This is the elbow of a welding robot, carried at the end of a 700 mm arm, so every kilogram counts. Origin where the elbow axis crosses the middle plane: x rearward, y up, z left. 1,500 a year.

- **Elbow bearing:** 130 × 18 mm, seat at z = −89, ten M6 threads in its ring on 116 mm. An 85 mm hub passes out to the right, through a lip seal of 100 × 9 mm. The fitter must be able to shift this bearing slightly with the gearbox closed, to set the backlash.
- **Gear shafts:** 35 mm bearings at (88.6, 15.6), z = −82.75 to −71, and (118.3, −32.9), z = −88 to −77. A lid closes this oil room at z = −24.
- **Forearm unit:** bolts on at x = −168 with six M6 at (y, z) = (55, ±46), (−28, ±54), (−88, ±35), and is located by two 6 mm dowels at (−62, −46) and (64, 0). Its drive shafts need bearing seats behind that face, from x = −146 rearward: 35 × 10 mm at y = 0, 26 × 8 mm at y = −55 and −87.5. Behind them sit lip seals, 30 × 7 mm at y = 0 and 22 × 7 mm at y = −87.5. The gears in front of these seats reach back to x = −147.
- **Wrist motors' bracket:** three M5 at x = −110, y = 54, −47 and −121, z = 0.
- **Hood:** joint at z = 70.
- **End stop:** a 20 mm pin at (−100, 0), pointing right, loaded with 11 kN.

Mass at 700 mm loads the shoulder, and the volume pays for a permanent mould. So gearbox, motor tub and forearm mount are one gravity die casting in A356, with walls of about 8 mm and draft toward the hood. Above the gearbox, the opening that lets the lid in thins the wall to 3.7 mm at the hood joint. A slide forms the pocket in the front face.

The gear room lies on the right, under its own lid, so oil stays apart from the wiring in the tub. A web joins the elbow bearing's boss to the pinion's, where the gap is too narrow for a core.

The bearing's bore is 130.3 mm for a 130 mm ring. Its ten screws go in from outside through 6.6 mm holes, so the fitter can push the bearing and its gear toward the pinion and tighten them with the lid shut.

The stop pin is pressed 30 mm deep into a 42 mm boss that runs on into the wall. Three posts rise to z = 0 for the motor bracket.

CAD program (CadQuery, mm):

```python
"""Upper arm housing."""

import cadquery as cq
from math import acos, atan2, copysign, cos, degrees, dist, pi, radians, sin, tan


def polar(radius, angle, centre=(0, 0)):
    return centre[0] + radius * cos(radians(angle)), centre[1] + radius * sin(radians(angle))


def heading(a, b):
    return degrees(atan2(b[1] - a[1], b[0] - a[0]))


def ring_of(d, count, start=0, centre=(0, 0)):
    return [polar(d / 2, start + 360 * k / count, centre) for k in range(count)]


def corners(x0, x1, y0, y1, r):
    """The plan of a rectangle with round corners."""
    return [(x1 - r, y1 - r, r), (x0 + r, y1 - r, r), (x0 + r, y0 + r, r), (x1 - r, y0 + r, r)]


def grown(plan, by):
    return [(x, y, r + by) for x, y, r in plan]


def centres(module, teeth_a, teeth_b):
    """Centre distance of two gears whose shifts cancel."""
    return module * (teeth_a + teeth_b) / 2


def apex(a, from_a, b, from_b):
    """The point at these distances from a and b, to the left of the line from a to b."""
    span = dist(a, b)
    return polar(from_a, heading(a, b) + degrees(acos((from_a**2 + span**2 - from_b**2) / (2 * from_a * span))), a)


def swapped(points):
    return [(p[1], p[0], *p[2:]) for p in reversed(points)]


CENTRE = [(0, 0)]
DRAFT, LEAD_IN = 1.5, 0.5
BLEND = 6
DIE_STOCK = 2
SNUG = 0.02  # a lighter press, for small or thin hubs and for rings that must stay put
MESH_PLAY = 0.3  # the outputs of axes 1 to 3 are pushed toward their pinions within this, until the backlash is gone, and then tightened
DRILL_POINT, JIG_POINT = 140, 118
STOP_PIN = 20
STOP_DEEP = 30
STOP_BOSS = 42
PITCH = {5: 0.8, 6: 1}
B6000, B6003, B6202, B30202, ELBOW_BEARING = 26, 35, 35, 35, 130  # outside diameters
B30202_WIDTH = 11.75
ELBOW_OUTER = ring_of(116, 10, 18)
ELBOW_FLOOR = -89
LID_LOW = -24
ELBOW_STOP = [(-100, 0)]
MOTOR_3, PINION_3 = (90, -66), polar(centres(2, 78, 12), 10)
LAY_3 = apex(PINION_3, centres(1.25, 74, 17), MOTOR_3, centres(1, 68, 19))
LID_PLAN = [(0, 0, 93), (85, -92, 33), (118, -33, 49), (89, 16, 62)]
LID_SCREWS, LID_DOWELS = [[polar(LID_PLAN[k][2] - 5, angle, LID_PLAN[k]) for k, angle in places]
                          for places in (((0, 95), (0, 145), (0, 195), (0, 250), (1, 235), (2, -20), (3, 25), (3, 80)), ((2, 15), (0, 225)))]
NOSE_FACE = 168
ROLL_FLOOR = 146
PINION_4 = (0, -centres(1, 96, 14))
INPUT_4 = (0, PINION_4[1] - centres(1, 48, 17))
BRACKET_TABS = (54, -47, -121)
BRACKET_SCREW = 110
NOSE_PLAN = [(40, 50, 22), (0, -228, 302), (-40, 50, 22), (0, -49, 62)]
NOSE_SCREWS = [(side * x, y) for x, y in ((46, 55), (54, -28), (35, -88)) for side in (1, -1)]
NOSE_DOWELS = [(-46, -62), (0, 64)]
ROLL_ROOM = [(0, 0, 52), (-39, -55, -11), (0, -87.5, 17), (39, -55, -11)]
HOUSING_PLAN = [(-123, 69, 13), (-123, -130, 13), (95, -100, 45), (22, -5, 163), (139, 62, 34), (45, -497, 600)]
HOUSING_SHELVES = [corners(-48, 70, 60, 120, 8), [(126, -70, 8), (200, -139, 8), (200, 24, 8), (100, 24, 8)]]  # join the gearbox to the walls where the gap is too narrow to core
HOUSING_RIGHT = -107
TUB_RIGHT = -68
TUB_FLOOR = -60
HOOD_SEAM = 70
HOOD_SCREWS = [(-126, 52), (-127, -34), (-125.5, -132.5), (10, -134), (150, -88), (171, 30), (54, 94.5)]
BRACKET_POSTS = [(-BRACKET_SCREW, y) for y in BRACKET_TABS]
ELBOW_HEADS = HOUSING_RIGHT + 6.5  # the elbow bearing is screwed from outside, so that its mesh is set with the gearbox shut


def arcs_of(plan, inset=0.0, least=1.0):
    """The corners of a plan, moved inward: centre, signed radius, and the directions of the outward normal before and after."""
    normals = [atan2(b[1] - a[1], b[0] - a[0]) - acos((a[2] - b[2]) / dist(a[:2], b[:2])) for a, b in zip(plan, plan[1:] + plan[:1])]
    for (x, y, r), before, after in zip(plan, normals[-1:] + normals[:-1], normals):
        sweep = (after - before) % (2 * pi) if r > 0 else -((before - after) % (2 * pi))
        radius = max(r - inset, least) if r > 0 else r - inset
        yield polar((r - inset - radius) / cos(sweep / 2), degrees(before + sweep / 2), (x, y)), radius, degrees(before), degrees(before + sweep)


def outline(plan, z=0.0, inset=0.0, least=1.0):
    sketch = cq.Workplane("XY", origin=(0, 0, z))
    if len(plan) == 1:
        x, y, r = plan[0]
        return sketch.moveTo(x, y).circle(r - inset)
    for k, (centre, r, a, b) in enumerate(arcs_of(plan, inset, least)):
        start, middle, end = [polar(r, angle, centre) for angle in (a, (a + b) / 2, b)]
        sketch = sketch.lineTo(*start) if k else sketch.moveTo(*start)
        sketch = sketch.threePointArc(middle, end)
    return sketch.close()


def block(plan, start, end, edge=0.0, inset=0.0, draft=DRAFT):
    """A plan drawn out from one level to another, narrowing by the draft."""
    taper = abs(end - start) * tan(radians(draft))
    first = outline(plan, start, inset, edge + 1.5 + taper).val()
    last = outline(plan, end, inset + taper, edge + 1.5).val()
    body = cq.Workplane(obj=cq.Solid.makeLoft([first, last], True))
    return body.faces(">Z" if end > start else "<Z").edges().fillet(edge) if edge else body


def boss(point, d, root, tip, edge=1.5, draft=2):
    """A round cast boss, d across at its tip."""
    return block([(*point, d / 2 + abs(tip - root) * tan(radians(draft)))], root, tip, edge, draft=draft)


def foot_on(plan, point):
    """The nearest point on the outline of a convex plan, from a point inside it."""
    reaches = []
    for centre, r, a, b in arcs_of(plan):
        middle, half = (a + b) / 2, (b - a) / 2
        turn = (heading(centre, point) - middle + 180) % 360 - 180
        nearest = max(-half, min(half, turn))
        reaches.append((r - dist(centre, point) * cos(radians(turn - nearest)), middle + nearest))
    gap, angle = min(reaches)
    return polar(gap, angle, point)


def lug(point, d, root, tip, plan, draft=2):
    """A boss in a cored room, joined to the wall."""
    r = d / 2 + abs(tip - root) * tan(radians(draft))
    return block([(*point, r), (*foot_on(plan, point), r)], root, tip, draft=draft)


def upright(body):
    """A body that is drawn on XY, moved to YZ."""
    return cq.Workplane(obj=body.val().moved(cq.Location(cq.Plane.named("YZ"))))


def turned(plane, points, profile):
    """Round tools at points of a plane; the profile gives radii and levels along its normal."""
    tool = cq.Workplane("XZ").polyline(profile).close().revolve(360, (0, 0, 0), (0, 1, 0)).val()
    return cq.Workplane(plane).pushPoints(points).eachpoint(lambda loc: tool.moved(loc), True)


def recess(plane, points, top, floor, d):
    above = top + copysign(15, top - floor)
    return turned(plane, points, [(0, above), (d / 2, above), (d / 2, floor), (0, floor)])


def seat(plane, points, top, floor, d):
    r = d / 2
    return turned(plane, points, [(0, top), (r + LEAD_IN, top), (r, top + copysign(LEAD_IN, floor - top)), (r, floor), (0, floor)])


def jig_hole(plane, points, top, floor, d):
    r = d / 2
    tip = floor + copysign(r / tan(radians(JIG_POINT / 2)), floor - top)
    return turned(plane, points, [(0, top), (r, top), (r, floor), (0, tip)])


def stepped(plane, points, top, floor, d, drill, run_out):
    """A finished hole, and the drilled hole that runs on below it."""
    deep = floor + copysign(run_out, floor - top)
    tip = deep + copysign(drill / 2 / tan(radians(DRILL_POINT / 2)), floor - top)
    return turned(plane, points, [(0, top), (d / 2, top), (d / 2, floor), (drill / 2, floor), (drill / 2, deep), (0, tip)])


def tap(plane, points, top, floor, d):
    return stepped(plane, points, top, floor, d, round(d - PITCH[d] + 0.01, 1), 2.5 * PITCH[d])


def housing_skin():
    neck = upright(outline(swapped(NOSE_PLAN), -NOSE_FACE - DIE_STOCK).extrude(NOSE_FACE + DIE_STOCK - 120))

    def at_root(edge):
        middle = edge.positionAt(0.5)
        return middle.x > -140 and neck.val().distance(cq.Vertex.makeVertex(*middle.toTuple())) < 0.01

    skin = block(HOUSING_PLAN, 0, HOOD_SEAM + DIE_STOCK).union(block(HOUSING_PLAN, 0, TUB_RIGHT, 9))
    skin = skin.union(neck).edges().filter(at_root).fillet(BLEND)
    skin = skin.union(block(LID_PLAN, -30, HOUSING_RIGHT, 14, -1))
    for x, y in ELBOW_STOP:
        skin = skin.union(block([(x, y, STOP_BOSS / 2), (x + STOP_BOSS, y, STOP_BOSS / 2)], TUB_RIGHT + 1, HOUSING_RIGHT))
    return skin


def housing_room():
    top = HOOD_SEAM + DIE_STOCK
    gear_room = (
        block(LID_PLAN, LID_LOW + DIE_STOCK, HOUSING_RIGHT + 8, 6, 10, 1)
        .cut(boss((0, 0), 140, HOUSING_RIGHT, ELBOW_FLOOR + 7))
        .cut(boss(PINION_3, 42, HOUSING_RIGHT, -71 + DIE_STOCK))
        .cut(boss(LAY_3, 45, HOUSING_RIGHT, -77 + DIE_STOCK))
        .cut(block([(*PINION_3, 15), (0, 0, 15)], HOUSING_RIGHT, ELBOW_FLOOR + 5))  # a web, where the gap between two bosses is too narrow to core
        .union(block([(0, 0, 63)], -60, ELBOW_FLOOR + DIE_STOCK, 2))
        .union(block([(0, 0, 48)], ELBOW_FLOOR + DIE_STOCK, HOUSING_RIGHT + 8, 3))  # cast blind; the floor takes the fixture's screws
        .union(block([(*PINION_3, 14)], -68, -92, 4))
        .union(block([(*LAY_3, 14)], -74, -94, 4))
    )
    room = block(HOUSING_PLAN, top, TUB_FLOOR, 3, 8, 1)
    for plan in (LID_PLAN, *HOUSING_SHELVES):
        room = room.cut(block(plan, TUB_FLOOR - 1, LID_LOW + DIE_STOCK, inset=-1.5))
    for point in HOOD_SCREWS:
        room = room.cut(lug(point, 12, TUB_FLOOR - 1, top + 2, HOUSING_PLAN, 1))
    for x, y in BRACKET_POSTS:
        room = room.cut(block([(x, y, 8.5), (x - 22, y, 8.5)], TUB_FLOOR - 1, 0, draft=2))
    room = room.union(block(LID_PLAN, top, LID_LOW + DIE_STOCK, inset=-2.5, draft=0.8))  # the lid's way in
    return room.union(gear_room)


def roll_room():
    return upright(block(swapped(ROLL_ROOM), -NOSE_FACE - DIE_STOCK, -ROLL_FLOOR - DIE_STOCK, 3, DIE_STOCK, 2))


blank = housing_skin().cut(housing_room()).cut(roll_room())

# The elbow bearing's screws
piece = (
    blank
    .cut(jig_hole("XY", ELBOW_OUTER, HOUSING_RIGHT, ELBOW_FLOOR + 3, 6.6))
    .cut(recess("XY", ELBOW_OUTER, HOUSING_RIGHT, ELBOW_HEADS, 11))
)

# The hood's seam and the gearbox
piece = (
    piece
    .cut(cq.Workplane("XY", origin=(0, 0, HOOD_SEAM)).rect(1000, 1000).extrude(60))
    .cut(outline(grown(LID_PLAN, 1), LID_LOW).extrude(DIE_STOCK + 0.5))
    .cut(recess("XY", [PINION_3], -71 + DIE_STOCK, -71, 48))
    .cut(recess("XY", [LAY_3], -77 + DIE_STOCK, -77, 48))
    .cut(recess("XY", CENTRE, -71, ELBOW_FLOOR + 5, 135))
    .cut(seat("XY", CENTRE, ELBOW_FLOOR + 5, ELBOW_FLOOR, ELBOW_BEARING + MESH_PLAY))
    .cut(seat("XY", CENTRE, ELBOW_FLOOR, HOUSING_RIGHT - 1, 100))
    .cut(seat("XY", [PINION_3], -71, -71 - B30202_WIDTH, B30202))
    .cut(recess("XY", [PINION_3], -71 - B30202_WIDTH, -84, 28))
    .cut(seat("XY", [LAY_3], -77, -88, B6202))
    .cut(recess("XY", [LAY_3], -88, -89, 28))
    .cut(tap("XY", HOOD_SCREWS, HOOD_SEAM, HOOD_SEAM - 14, 5))
)

# The nose
piece = (
    piece
    .cut(cq.Workplane("YZ", origin=(-NOSE_FACE, 0, 0)).rect(1000, 1000).extrude(-60))
    .cut(upright(outline(swapped(ROLL_ROOM), -NOSE_FACE - 0.5).extrude(NOSE_FACE + 0.5 - ROLL_FLOOR)))
    .cut(seat("YZ", CENTRE, -ROLL_FLOOR, -136, B6003))
    .cut(seat("YZ", CENTRE, -136, -124, 30))
    .cut(seat("YZ", swapped([PINION_4, INPUT_4]), -ROLL_FLOOR, -138, B6000))
    .cut(recess("YZ", swapped([PINION_4]), -138, -137, 20))
    .cut(seat("YZ", swapped([INPUT_4]), -138, -124, 22))
    .cut(stepped("YZ", swapped(NOSE_DOWELS), -NOSE_FACE, 8 - NOSE_FACE, 6, 5.8, 1))
    .cut(tap("YZ", swapped(NOSE_SCREWS), -NOSE_FACE, 18 - NOSE_FACE, 6))
)

# The lid, the bracket, the gauge hole and the elbow's stop
piece = (
    piece
    .cut(jig_hole("XY", LID_DOWELS, LID_LOW, LID_LOW - 9, 6))
    .cut(tap("XY", LID_SCREWS, LID_LOW, LID_LOW - 14, 5))
    .cut(tap("XY", BRACKET_POSTS, 0, -15, 5))
    .cut(jig_hole("XZ", [(0, -86)], -92.5 - 1, -92.5 + 3, 3))  # one of two holes that are in line at the joint's zero; a bridge gauge in them sets the turn count
    .cut(jig_hole("XY", ELBOW_STOP, HOUSING_RIGHT, HOUSING_RIGHT + STOP_DEEP + 0.5, STOP_PIN - SNUG))
)

result = piece
```
